- Function: collects the torque of a motor's first planetary stage and passes it through a fixed brake collar to a driving disc.
- Datum: the carrier's rearmost face, z = 0.
- Planets: three, moulded, 7 mm wide, on 3 mm dowels 12 mm long, at radius 8.4. Their near faces lie at z = -0.25. The middle of each face may carry a gate mark and must run free.
- Around the carrier: the housing's web, with a bore of 24 mm and its rear face at z = 0. The planets' outer edges bear on that face.
- Brake collar: bore 12.4 mm, z = 5.25 to 25.75.
- Driving disc: rear face at z = 26, with a hexagon 5.5 mm across flats that reaches back 16 mm.
- Load: 0.85 Nm at 484 rpm, both ways.
- Quantity: 60,000 a year.
- Press limit: one axis, five levels.

One sintered steel piece does the whole job, since every feature lies along the pressing axis and it needs only four levels.

- **Disc:** 23 mm across, which leaves 1.6 mm of metal outside the dowel holes.
- **Dowels:** pressed 4.5 mm deep into holes reamed to 2.99 mm. Each takes 850/(3 × 8.4) = 34 N at 4.25 mm from the disc, so it bends to 54 MPa.
- **Thrust land:** 9.6 mm across and 0.5 high. The planets bear on it near the axis, and the rest of the disc stays clear of their gate marks.
- **Hub:** 12 mm across, running through the collar up to the driving disc.
- **Hexagon:** 5.65 mm across flats and open from end to end, so a plain core rod forms it. The disc slides in with 0.15 mm of play, and the hub's wall is 2.7 mm at the corners.

CAD program (OpenSCAD, mm):

```openscad
// First carrier.

$fn = 96;

TUBE_L = 460;
BUSH_Z = TUBE_L - 14;
SUN = 9;
PLANET = 15;
M1 = 0.7;
WIDTH2 = 12;
GAP = 0.25;
ORBIT1 = M1 * (SUN + PLANET) / 2;
PIN1_HOLE = 2.99;
CARRIER1_D = 23;
CARRIER1_T = 5;
CARRIER1_HUB = 12;
CARRIER2_T = 6;
CARRIER3_T = 10.25;
THRUST_D = 9.6;  // the first planets bear on this land and on the housing's web, and their gates run free
THRUST_H = 0.5;
HEXAGON = 5.5;
HEXAGON_PLAY = 0.15;
DISC_T = 3.75;
CARRIER3_Z = BUSH_Z - GAP - CARRIER3_T;
PLANET3_Z = CARRIER3_Z - GAP - WIDTH2;
CARRIER2_Z = PLANET3_Z - GAP - CARRIER2_T;
PLANET2_Z = CARRIER2_Z - GAP - WIDTH2;
DRIVEN_Z = PLANET2_Z - GAP - DISC_T;
DRIVER_Z = DRIVEN_Z - GAP - DISC_T;
DRUM_L = 14;
DOG_LAP = 2.5;
FOOT_T = 4;
DRUM_Z = DRIVER_Z - GAP - DRUM_L;
FOOT_Z = DRUM_Z - DOG_LAP - FOOT_T;
CARRIER1_Z = FOOT_Z - GAP - CARRIER1_T;

length = DRIVER_Z - CARRIER1_Z;
eps = 0.01;

module body() {
    cylinder(d = THRUST_D, h = THRUST_H + eps);
    translate([0, 0, THRUST_H])
        cylinder(d = CARRIER1_D, h = CARRIER1_T - THRUST_H);
    translate([0, 0, CARRIER1_T - eps])
        cylinder(d = CARRIER1_HUB, h = length - CARRIER1_T + eps);
}

difference() {
    body();

    translate([0, 0, -eps])
        cylinder(d = (HEXAGON + HEXAGON_PLAY) / cos(30), h = length + 2 * eps, $fn = 6);

    for (angle = [0, 120, 240])
        rotate([0, 0, angle])
            translate([ORBIT1, 0, -eps])
                cylinder(d = PIN1_HOLE, h = length + 2 * eps);
}
```
